- Lags the four sides of a small water tank inside a chiller, so that it takes up little heat and doesn't sweat near electric parts.
- Water may be at 5 °C, the room at 40 °C and humid.
- Datum: centre of the tank's underside; x to the rear, y to the far side, z up.
- Tank: 138.5 mm high, 70 × 48 mm at the top with 9 mm corners, tapering to 65 × 43 mm at the foot. A lid closes the top.
- Below lies a foam pad, 76 × 54 mm, its upper face at z = 0. The two must close against each other.
- Beneath the pad are a 12 V pump and a floor with drains. The mains terminals are under a guard, over 40 mm clear of the jacket on the near side.
- A lagged hose, 24 mm outside, comes from −x at y = −32, z = 70. It turns down at x = −13, leaning away from the tank.
- Room: x from −42.5 to 45, y up to 32.
- It goes on after the lid is fixed. 1,500 a year.

A flat strip does this job: closed-cell foam, die-cut and wound round the tank, needs no mould and takes up no water.

- **Thickness, 6 mm:** at half height the jacket stands 39.8 mm out from the tank's centre, which leaves 2.7 mm to the nearest wall. At an assumed 0.035 W/m·K in the foam and 8 W/m²·K to the air, the outside is at about 25 °C, and the sides let in 0.033 m² × 0.035 / 0.006 × 20 K = about 4 W. But 6 mm doesn't keep the outside dry: it sweats once the air is above about 43% humidity. Even 60% would take 12 mm of foam, and there is room for less than 9 mm. The drops fall clear of the mains, onto the pump and the drained floor, so the pump's designer is asked to order it drip-proof, IPX1 or better.
- **Length, about 236 mm:** this suits the tank's size at half height. The foam stretches slightly at the top, so one straight strip serves the tapered sides.
- **Seam:** the ends meet at one corner, where one overlaps the end face of the other and is glued to it. The lower edge is glued to the pad. The top edge is sealed to the lid with a bead of butyl, or damp air would get in behind at the seam, where the square joint stands off the tank's round corner.
- **Cut-out:** 46 mm high, from z = 38 to 84. It runs from the middle of the near side to the seam and 2 mm round the corner. Without it the lagged hose would push the jacket off the tank. Lying at the seam, it is just a notch in each end of the strip. It bares about 15 cm² of the tank, though, which the round hose covers only in part, and the rest would sweat even in drier air. So once the hose is in, and the rear of the case still open, the gaps above, below and beside it are filled with 6 mm foam, trimmed from the 40 × 46 mm piece that comes out of the notch and glued to the jacket and to the hose's lagging. Behind the hose, round the corner, no hand can reach; there the lagging presses on the notch's edge by just under 1 mm, but being round it closes only about 9 mm of the 46 mm. So the corner above and below that is filled before the tank goes in, with the same foam, cut to the lagging's curve and glued to the notch's edge.

The model, in FreeCAD, without the bead of butyl and the filling round the hose, which are put in by hand:

```python
"""Tank jacket."""

import FreeCAD as App
import Part
from FreeCAD import Vector
from math import radians, tan

PLAY = 0.2
DRAFT = 1
TANK_L = 70
TANK_W = 48
TANK_H = 138.5
TANK_R = 9
LAG_T = 6


def round_corners(shape, corners, radius):
    """Fillets the upright edges at the given corners."""
    middles = [Vector(cx, cy, TANK_H / 2) for cx, cy in corners]
    edges = [e for e in shape.Edges
             if any((e.CenterOfMass - m).Length < 0.001 for m in middles)]
    return shape.makeFillet(radius, edges)


inset = TANK_H / 2 * tan(radians(DRAFT))
x, y = TANK_L / 2 - inset + LAG_T / 2, TANK_W / 2 - inset + LAG_T / 2
xi, yi = x - LAG_T / 2, y - LAG_T / 2  # inner face
xo, yo = x + LAG_T / 2, y + LAG_T / 2  # outer face
end = LAG_T / 2 + PLAY - y

outer = [(-xo, yo), (xo, yo), (xo, -yo)]
inner = [(xi, -yi), (xi, yi), (-xi, yi)]
outline = [(-xo, end)] + outer + [(-xo, -yo), (-xo, -yi)] + inner + [(-xi, end)]
points = [Vector(px, py, 0) for px, py in outline]
profile = Part.Face(Part.makePolygon(points + points[:1]))

jacket = profile.extrude(Vector(0, 0, TANK_H))
jacket = round_corners(jacket, outer, TANK_R - inset + LAG_T)
jacket = round_corners(jacket, inner, TANK_R - inset)
# Cut-out for the lagged hose, which presses on its edge round the corner; the other gaps are filled with foam
jacket = jacket.cut(Part.makeBox(TANK_L, TANK_W + LAG_T - 1 - y, 84 - 38, Vector(-TANK_L, -TANK_W, 38)))

result = jacket
Part.show(result)
```
